People who work at an open panelboard are kept from its live parts by this shield, which leaves only breaker faces showing. From the middle of its face, two columns of fifteen breakers at 25.4 mm pitch need openings 86 mm wide, centred at ±79. Four earthed brackets behind have 10-32 threads at x = ±107.5 and heights of ±209.5, for screws that are serrated under the head. The panel's trim needs 4.5 mm holes at x = ±149, 21 mm in front of the face, at ±193.7 and ±231.8. A lower cover and a top closing piece, both with 10-32 threads, join at x = ±107.5 and heights of ±255, and the lower cover brings a hook 9.4 mm wide at x = ±138.7, 246 below. The box ends 26 mm in front of the face, and wiring needs the space beyond x = ±169. It is taken off by hand for service. We need 20,000 a year.

The brief describes a large earthed plate with a raised border for the trim. Steel DC01, 1.5 mm thick, is pierced and folded in a progressive die, then phosphated and painted. The sides rise 21 mm and turn out into flanges, 313.5 mm across, which carry the trim holes and stiffen the long plate beside its openings.

The windows are 86 x 383 mm, 1 mm longer than a full column at each end. Small notches, 2.2 mm wide, stand beside each row.

The bracket holes are slots 10.5 mm long and 5.3 wide, so the shield can shift 2.8 mm up or down to centre on the breakers. The serrated heads of their screws cut through the paint and so earth the plate; plain heads would not do. The joining screws have round 5.3 mm holes.

Slots of 3 x 10 mm for the hooks are cut at both ends of the flanges. With them the whole pattern repeats when the piece is turned half round, so it fits either way up. The trim holes have rims drawn to the back with a rounded mouth.

The model, in build123d:

```python
"""Dead front. The shield round the breakers. Origin: the middle of its face.

It is drawn lying on its back: X across, Y toward the top of the panel, Z toward the front.
"""

from build123d import *

INCH = 25.4
UNF10_CLEAR = 5.3
SIDES = (-1, 1)
ROW_PITCH = INCH
COVERS, COVER_ROWS = 5, 3
ROWS = COVERS * COVER_ROWS
STACK_LENGTH = ROWS * ROW_PITCH
SHEET_T, SHEET_BEND, CORNER = 1.5, 1, 2.5
FRONT_WIDTH = 313.5
FRONT_LENGTH = 534.5
TRAY_INSIDE, TRAY_DEPTH = 270, 21
WINDOW_WIDTH, WINDOW_X, WINDOW_PLAY = 86, 79, 1
WINDOW_LENGTH = STACK_LENGTH + 2 * WINDOW_PLAY
NOTCH_WIDTH, NOTCH_DEPTH, NOTCH_MOUTH, NOTCH_OFFSET = 2.2, 2.2, 1, 8.4
FRONT_SCREW_X, JOIN_SCREW_INSET, FIXING_SLOT = 107.5, 12.3, 10.5
TRIM_HOLE, TRIM_HOLE_X, TRIM_HOLE_YS = 4.5, 149, (193.7, 231.8)
COLLAR, COLLAR_MOUTH = 1.3, 0.8
HOOK_SLOT_X, HOOK_SLOT_Y = 138.7, 246
HOOK_SLOT_WIDTH, HOOK_SLOT_LENGTH, HOOK_SLOT_CORNER = 3, 10, 0.8
BRACKET_OFFSET = 19
TRAY_SIDE = (TRAY_INSIDE + SHEET_T) / 2
TRAY_HALF = [(TRAY_SIDE, -SHEET_T / 2), (TRAY_SIDE, TRAY_DEPTH - SHEET_T / 2), (FRONT_WIDTH / 2, TRAY_DEPTH - SHEET_T / 2)]


def symmetric(half):
    """An outline from its right half, which is given from the middle outward."""
    return [(-x, *rest) for x, *rest in reversed(half)] + list(half)


def outline(points):
    """A face through the points; a third number is the radius at that corner."""
    points = [tuple(point) for point in points]
    if sum(a[0] * b[1] - a[1] * b[0] for a, b in zip(points, points[1:] + points[:1])) < 0:
        points.reverse()
    with BuildSketch(mode=Mode.PRIVATE) as shape:
        with BuildLine():
            Polyline(*[point[:2] for point in points], close=True)
        make_face()
        for x, y, radius in (point for point in points if any(point[2:])):
            fillet(shape.vertices().sort_by_distance((x, y))[0], radius)
    return shape.sketch.face()


def folded(points, thickness, radius):
    """The section of a sheet along a middle line, each corner bent to the inside radius."""
    path = [Vector(p) for p in points]
    ways = [(b - a).normalized() for a, b in zip(path, path[1:])]
    left, right, bends = [], [], []
    for point, before, after in zip(path, [ways[0], *ways], [*ways, ways[-1]]):
        mitre = Vector(0, 0, 1).cross(before + after) * (thickness / 2 / (1 + before.dot(after)))
        left.append(point + mitre)
        right.append(point - mitre)
        turn = before.cross(after).Z
        if abs(turn) > 1e-6:
            inward = mitre if turn > 0 else -mitre
            bends += [(point + inward, radius), (point - inward, radius + thickness)]
    with BuildSketch(mode=Mode.PRIVATE) as section:
        add(outline(left + right[::-1]))
        for corner, r in bends:
            fillet(section.vertices().sort_by_distance(corner)[0], r)
    return section.sketch.face()


def lengthwise(section, y0, y1, mode=Mode.ADD):
    """Extrudes a section (x, z) from y0 to y1."""
    extrude(Plane.XZ.offset(-y0) * section, amount=y1 - y0, dir=(0, 1, 0), mode=mode)


def holes(places, diameter):
    with Locations(*places):
        Hole(diameter / 2)


def collars(places, face, bore, thickness, mouth=0):
    """Holes in a sheet with their rims drawn to the back."""
    with BuildPart(mode=Mode.PRIVATE) as collar:
        with BuildSketch(Plane.XZ) as section:
            with Locations((bore / 2, 0)):
                Rectangle(thickness / 2, thickness + COLLAR, align=(Align.MIN, Align.MAX))
                Rectangle(thickness, thickness, align=(Align.MIN, Align.MAX))
            if mouth:
                fillet(section.vertices().sort_by_distance((bore / 2, 0))[0], mouth)
        revolve(axis=Axis.Z)
    holes(places, bore + 1.5 * thickness)
    with Locations(*[(x, y, face) for x, y in places]):
        add(collar.part)


def round_corners(part, places, radius):
    """Rounds the corners of a blank that lie at these places, seen from the front."""
    fillet([e for e in part.edges().filter_by(Axis.Z) if any(abs(e.center().X - x) + abs(e.center().Y - y) < 0.01 for x, y in places)], radius)


def tray():
    """Section of the folded sheet, with the face at z = 0."""
    return folded(symmetric(TRAY_HALF), SHEET_T, SHEET_BEND)


def breaker_window():
    """The opening for a column of breakers, notched on both sides in each row."""
    with BuildSketch(mode=Mode.PRIVATE) as window:
        Rectangle(WINDOW_WIDTH, WINDOW_LENGTH)
        with Locations(*[(s * WINDOW_WIDTH / 2, -s * NOTCH_OFFSET) for s in SIDES]):
            with GridLocations(0, ROW_PITCH, 1, ROWS):
                SlotOverall(2 * NOTCH_DEPTH, NOTCH_WIDTH)
        fillet([v for v in window.vertices() if abs(abs(v.X) - WINDOW_WIDTH / 2) < 0.01 and abs(v.Y) < STACK_LENGTH / 2], NOTCH_MOUTH)
    return window.sketch


window = breaker_window()
with BuildPart() as front:
    lengthwise(tray(), -FRONT_LENGTH / 2, FRONT_LENGTH / 2)
    round_corners(front, [(a * FRONT_WIDTH / 2, s * FRONT_LENGTH / 2) for a in SIDES for s in SIDES], CORNER)
    with BuildSketch():
        with GridLocations(2 * WINDOW_X, 0, 2, 1):
            add(window)
        with GridLocations(2 * FRONT_SCREW_X, STACK_LENGTH + 2 * BRACKET_OFFSET, 2, 2):
            SlotOverall(FIXING_SLOT, UNF10_CLEAR, rotation=90)
        with GridLocations(2 * FRONT_SCREW_X, FRONT_LENGTH - 2 * JOIN_SCREW_INSET, 2, 2):
            Circle(UNF10_CLEAR / 2)
        with GridLocations(2 * HOOK_SLOT_X, 2 * HOOK_SLOT_Y, 2, 2):
            RectangleRounded(HOOK_SLOT_WIDTH, HOOK_SLOT_LENGTH, HOOK_SLOT_CORNER)
    extrude(amount=TRAY_DEPTH, both=True, mode=Mode.SUBTRACT)
    collars([(a * TRIM_HOLE_X, s * y) for a in SIDES for s in SIDES for y in TRIM_HOLE_YS], TRAY_DEPTH, TRIM_HOLE, SHEET_T, COLLAR_MOUTH)

result = front.part
```
